On a belt-driven printer axis, an 8 mm steel rod must be held up against the motor's bracket, and its end must take up to 90 N of thrust from the belt when the motor stalls. From the rod's axis, the bracket's flat underside is 3 mm up, with a groove 1 mm deep in it for the top of the rod; an M3 motor screw passes 10.5 mm to the inner side and an M4 bolt 9 mm to the outer side, both in one cross plane, and the rod ends 5 mm beyond that plane with a 0.5 mm chamfer. Moving belt and idlers leave room 18 mm inward, 15.5 mm outward and 7.5 mm beyond the cross plane; the motor gets warm, and 50 are made a year.

The motor screw must pull its side down solid, or the motor sits loose. So the heel round the M3 hole lies flat on the bracket. The toe under the M4 bolt stands 0.2 mm off, and closing that gap grips the rod. Once it lands, more torque no longer bends the bracket over the rod.

Grip on a printed seat varies, so I don't trust it with the thrust. The seat ends in a 2 mm wall, and the rod's end bears on about 36 mm²: 90 / 36 = 2.5 MPa. The wall ends 7 mm beyond the screws, just inside the room there.

I print it in ABS, for the motor's warmth, standing on that wall. The rod then meets a clean top face, and the clamp bends along its layers instead of prising them apart. The body is deepest under the heel, and slopes up under the rod to the toe with rounded corners.

The model, in CadQuery:

```python
"""Motor end clamp. The rod's axis lies at y = 26, z = 0; both screws lie in the plane x = 0, and z points up to the bracket."""

import cadquery as cq

ROD_D = 8
ROD_L = 505
ROD_Y = 26
M4_HOLE = 4.4
M3_HOLE = 3.4
LEAD_IN = 0.4
BRACKET_Z = 3
BRACKET_X = 232
CLAMP_BOLT_Y, CLAMP_W, CLAMP_Y, CLAMP_BOTTOM = 35, 12, (10.5, 40), -9.5
CLAMP_BELLY, CLAMP_RAMP, CLAMP_BLEND, CLAMP_NIP, STOP_WALL = -12, (24, 29.5), 4, 0.2, 2
MOTOR_HOLES = 31


def hole(body, y, d=M4_HOLE):
    """A through hole with a lead-in at both mouths."""
    return (
        body.copyWorkplane(cq.Workplane("XY", origin=(0, 0, BRACKET_Z)))
        .moveTo(0, y)
        .hole(d)
        .edges("%CIRCLE")
        .filter(lambda e: abs(e.radius() - d / 2) < 1e-3)
        .chamfer(LEAD_IN)
    )


heel_hole = M3_HOLE
blind = True

toe, rod_end = BRACKET_Z - CLAMP_NIP, ROD_L / 2 - BRACKET_X - MOTOR_HOLES / 2
outer, wall = (rod_end + STOP_WALL, STOP_WALL) if blind else (CLAMP_W / 2, 0)
near, far = ROD_Y - ROD_D / 2, ROD_Y + ROD_D / 2

clamp = (
    cq.Workplane("YZ", origin=(outer, 0, 0))
    .polyline([
        (CLAMP_Y[0], CLAMP_BELLY), (CLAMP_RAMP[0], CLAMP_BELLY), (CLAMP_RAMP[1], CLAMP_BOTTOM), (CLAMP_Y[1], CLAMP_BOTTOM), (CLAMP_Y[1], toe),
        (near - LEAD_IN, toe), (near - 2 * LEAD_IN, BRACKET_Z), (CLAMP_Y[0], BRACKET_Z),
    ])
    .close()
    .extrude(-CLAMP_W)
    .edges("|X")
    .edges(cq.selectors.BoxSelector((-CLAMP_W, near, CLAMP_BELLY - 1), (CLAMP_W, far, CLAMP_BOTTOM + 1)))
    .fillet(CLAMP_BLEND)
)
rod_slot = (
    cq.Workplane("YZ", origin=(outer - wall, 0, 0))
    .moveTo(near, 0)
    .threePointArc((ROD_Y, -ROD_D / 2), (far, 0))
    .lineTo(far + LEAD_IN, toe)
    .lineTo(near - LEAD_IN, toe)
    .close()
    .extrude(-CLAMP_W)
)
clamp = clamp.cut(rod_slot)
clamp = hole(clamp, CLAMP_BOLT_Y)
clamp = hole(clamp, MOTOR_HOLES / 2, heel_hole)

result = clamp
```
